- Clamps a row of five battery blocks lengthwise against a rubber buffer in a steel drawer.
- Datum: midpoint between two M4 studs, 60 mm apart across the row, on the floor's upper face. The studs stand 9 mm high and take a 0.8 mm washer and a 5 mm lock nut.
- The row's end face, 101 wide and 70 high, is nominally 13 mm in front of the datum. Blocks vary, so it may be 5 mm nearer or farther.
- A film lies on the floor from 14 mm behind the datum and must not be disturbed.
- Load: the row's 91 N when the drawer is tipped upright.
- It is set once at assembly and slackened when blocks are replaced.
- Dry indoor air; 8,000 a year.

The stop must slide, lock and push squarely, which an angle on slots does with one bend. At 8,000 a year it pays to stamp it in a progressive die, from 1.5 mm galvanised steel.

The foot is 74 x 21 mm, and its upright face is 16 mm high. Two slots 4.5 mm wide let it move 5 mm each way on the studs; they are open at the rear edge. Slid fully back, the foot reaches 13 mm behind the datum, 1 mm short of the film.

If the row leans on the top of the face, the foot between its slots sees 91 x 15.25 / (65 x 1.5²/6) = 57 MPa. Friction holds the setting: at a coefficient of 0.15 each stud needs about 300 N of clamping, which an M4 nut gives easily. Stop, washer and nut stack to 7.3 mm, within the stud's 9 mm.

The part in CadQuery (millimetres):

```python
"""Row stop. Slotted angle whose flat face pushes a row onto its buffer; origin between its studs"""

import cadquery as cq

T, R = 1, 0.8  # the drawer's sheet and inner bend radius; the stop's radius is scaled up to its own sheet, STOP_T
STOP_W, STOP_L, STOP_H, STOP_T = 74, 21, 16, 1.5
STOP_REACH, STOP_SPAN, STOP_SLOT, STOP_TRAVEL = 13, 60, 4.5, 5  # it slides 5 each way, for rows of 445 to 455

r = R * STOP_T / T
stop = (
    cq.Workplane("YZ")
    .polyline(
        [
            (STOP_REACH - STOP_L, 0),
            (STOP_REACH, 0),
            (STOP_REACH, STOP_H),
            (STOP_REACH - STOP_T, STOP_H),
            (STOP_REACH - STOP_T, STOP_T),
            (STOP_REACH - STOP_L, STOP_T),
        ]
    )
    .close()
    .extrude(STOP_W / 2, both=True)
    .edges(cq.selectors.NearestToPointSelector((0, STOP_REACH - STOP_T, STOP_T)))
    .fillet(r)
    .edges(cq.selectors.NearestToPointSelector((0, STOP_REACH, 0)))
    .fillet(r + STOP_T)
)

# the slots run out through the back edge
slots = (
    cq.Workplane("XY")
    .pushPoints([(-STOP_SPAN / 2, -STOP_TRAVEL), (STOP_SPAN / 2, -STOP_TRAVEL)])
    .slot2D(4 * STOP_TRAVEL + STOP_SLOT, STOP_SLOT, 90)
    .extrude(STOP_T)
)

result = stop.cut(slots)
```
